Two of these hold a cooker's gas pipe, with its five taps, behind the front panel. Each time a cook presses a control, the push goes through the pipe into them.

Heights are from the inner face of the panel's lower flange, depths from the screw axis.

- The upper flange's inner face is at 111.8 mm. Both flanges are powder coated.
- One 3.5 mm tapping screw comes through each flange, on a common vertical axis.
- The pipe is 16 mm in diameter and runs parallel to the panel, its axis 86.4 mm high and 20 mm behind the screws.
- The panel's rear face is 11.4 mm in front of the screws. Taps leave 30 mm free on either side of them.
- Worst loads on one bracket: 24 N toward the rear, when an end control is pressed; 31 N up or down, when the hose is fitted.
- The pipe assembly is brazed, then plated.
- 100,000 a year.

The bracket is a strut between the two flanges: a channel folded from 1.5 mm DC01 steel in a progressive die. Its upright web faces along the pipe, so a push on a control loads the web in its own plane, where it is 38 mm deep. Against 24 N that is ample. The 31 N runs along the web's height to the flanges.

The pipe passes through a 16.2 mm hole in the web, which leaves 0.1 mm all round for brazing and almost 4 mm of metal behind the hole.

The tabs at top and bottom are 16 mm wide, with a 2.8 mm pilot hole in each. At 1.5 mm, the tab is thicker than the screw's 1.3 mm pitch, so at least one full thread forms. The channel is 111.6 mm tall, 0.2 mm less than the space, which leaves room for the powder. Zinc plating follows with the pipe.

CAD program (CadQuery, mm):

```python
"""Manifold bracket. A strut between the front panel's flanges; its screws lie on x = 0

The origin is 55.9 mm above the lower flange's inner face and 13 mm behind the screws; y runs to the rear, z up.
"""

import cadquery as cq

BODY_Z = 692
SEAM_Z = 805
BODY_H = SEAM_Z - BODY_Z
PANEL_T = 0.6
COAT_GAP = 0.2  # room for the powder on the two flanges
FRONT_Y = -234
TAPPING_PILOT = 2.8
TAB_Y = 222
KNOB_Z = 755
TAP_Y = FRONT_Y + 17
SADDLE_Y = 20
SADDLE_DEEP = 4
INLET_Z = -15
PIPE_D = 16
PIPE_Y, PIPE_Z = TAP_Y - INLET_Z, KNOB_Z + SADDLE_Y - SADDLE_DEEP + PIPE_D / 2
BRACKET_Y = -209
BRACKET_W = 38
BRACKET_TAB = 16
BRACKET_T = 1.5


def channel(width, height, t, length):
    """Sheet bent at an inside radius of one thickness; open towards +x, centred on the origin."""
    inside = (
        cq.Workplane("XY", origin=(t, 0, 0))
        .box(height, length, width - 2 * t)
        .edges("|Y and <X")
        .fillet(t)
    )
    return (
        cq.Workplane("XY")
        .box(height, length, width)
        .edges("|Y and <X")
        .fillet(2 * t)
        .cut(inside)
    )


bracket = (
    channel(BODY_H - 2 * PANEL_T - COAT_GAP, BRACKET_TAB, BRACKET_T, BRACKET_W)
    .translate((-1, 0, 0))
    .edges("|Z and >X")
    .fillet(2)
)

pipe_hole = (
    cq.Workplane("YZ")
    .center(PIPE_Y - BRACKET_Y, PIPE_Z - BODY_Z - BODY_H / 2)
    .circle(PIPE_D / 2 + 0.1)
    .extrude(BRACKET_TAB, both=True)
)
screw_holes = (
    cq.Workplane("XY")
    .center(0, -TAB_Y - BRACKET_Y)
    .circle(TAPPING_PILOT / 2)
    .extrude(BODY_H, both=True)
)

result = bracket.cut(pipe_hole).cut(screw_holes)
```
